In a two-stage planetary joint drive this plate collects the torque of the first stage's three planets and hands it to the second stage's sun. The planets run at 15.3 mm from the axis on 5 mm f7 hardened pins, 9.5 mm long with a 0.8 mm lead at each end, which stand out on the motor's side; the sun, with 18 teeth of module 0.6 turned down to a stub spline 3.8 mm long, enters from the output side; and the planets of both stages run against the plate's two faces, with 4.1 mm between them, inside a ring gear of 49 mm bore. It turns at up to 1,060 rpm in grease and passes on 11.9 N m at peak, and 5,000 are needed a year.

The pins load the plate most. At peak each takes 11.9 / (3 × 0.0153) = 259 N. The lead at the pin's flush end leaves 3 mm of grip, and the load acts about 4.65 mm from the middle of that. This presses the hole's edge with 259 / (5 × 3) + 6 × 259 × 4.65 / (5 × 3²), or about 180 MPa, and the planets rub on both faces. I therefore choose 42CrMo4 rather than aluminium.

The plate is 3.8 mm thick, which leaves 0.3 mm of end play between the two rows of planets and matches the sun's spline.

The outline is a rounded triangle round the three pins, which saves mass that a full disc would carry between them. The planets still overlap its middle wherever they stand. Round each pin 0.9 mm of metal is left.

The pin holes are 4.97 mm, and the pins are pressed in flush. The centre is broached to the sun's own tooth form, so no key is needed; retaining compound fills the play.

The model, in CadQuery:

```python
"""Large middle carrier. Its pins are pressed in flush, down to the press's table."""

import math
import cadquery as cq


def sin(angle):
    return math.sin(math.radians(angle))


def cos(angle):
    return math.cos(math.radians(angle))


def tan(angle):
    return math.tan(math.radians(angle))


def polar(r, angle):
    return r * cos(angle), r * sin(angle)


BACKLASH = 0.02
AXLE_HOLE = 0.03
STUB = 0.3

sun_teeth = 18
planet_teeth = 33
module = 0.6
plate = 3.8
pin = 5
orbit = module * (sun_teeth + planet_teeth) / 2
disc_r = orbit + pin / 2 + 0.9


def tooth_outline(module, teeth, tip, root, thin):
    """Corners and mid-flank points of involute teeth, six a tooth; tip and root in modules from the pitch circle."""
    pitch_r = module * teeth / 2
    base, radii = pitch_r * cos(20), (pitch_r - root * module, pitch_r, pitch_r + tip * module)

    def half(r):
        angle = math.acos(min(base / r, 1))
        return 90 / teeth + math.degrees(tan(20) - math.radians(20) - math.tan(angle) + angle - thin / 2 / pitch_r)

    return [[*(polar(r, at - half(r)) for r in radii), *(polar(r, at + half(r)) for r in radii[::-1])] for at in (360 * k / teeth for k in range(teeth))]


def gear(module, teeth, tip=1, root=1.25, thin=BACKLASH):
    """The outline of a spur gear with a tooth on +x."""
    outline = tooth_outline(module, teeth, tip, root, thin)
    profile = cq.Workplane("XY").moveTo(*outline[0][0])
    for tooth, following in zip(outline, outline[1:] + outline[:1]):
        profile = (
            profile.threePointArc(tooth[1], tooth[2])
            .lineTo(*tooth[3])
            .threePointArc(tooth[4], tooth[5])
            .lineTo(*following[0])
        )
    return profile.close()


def sun_spline():
    """The sun's own teeth, turned down to a shoulder, are the spline that drives it; retaining compound fills the play in rotor and carrier."""
    return dict(module=module, teeth=sun_teeth, tip=STUB + 0.05 / module, root=0.6, thin=BACKLASH - 0.08)


result = (
    cq.Workplane("XY")
    .polygon(3, 2 * orbit)
    .offset2D(disc_r - orbit, "arc")
    .extrude(plate)
    .cut(
        cq.Workplane("XY")
        .polarArray(orbit, 0, 360, 3)
        .circle((pin - AXLE_HOLE) / 2)
        .extrude(plate)
    )
    .cut(gear(**sun_spline()).extrude(plate))
)
```
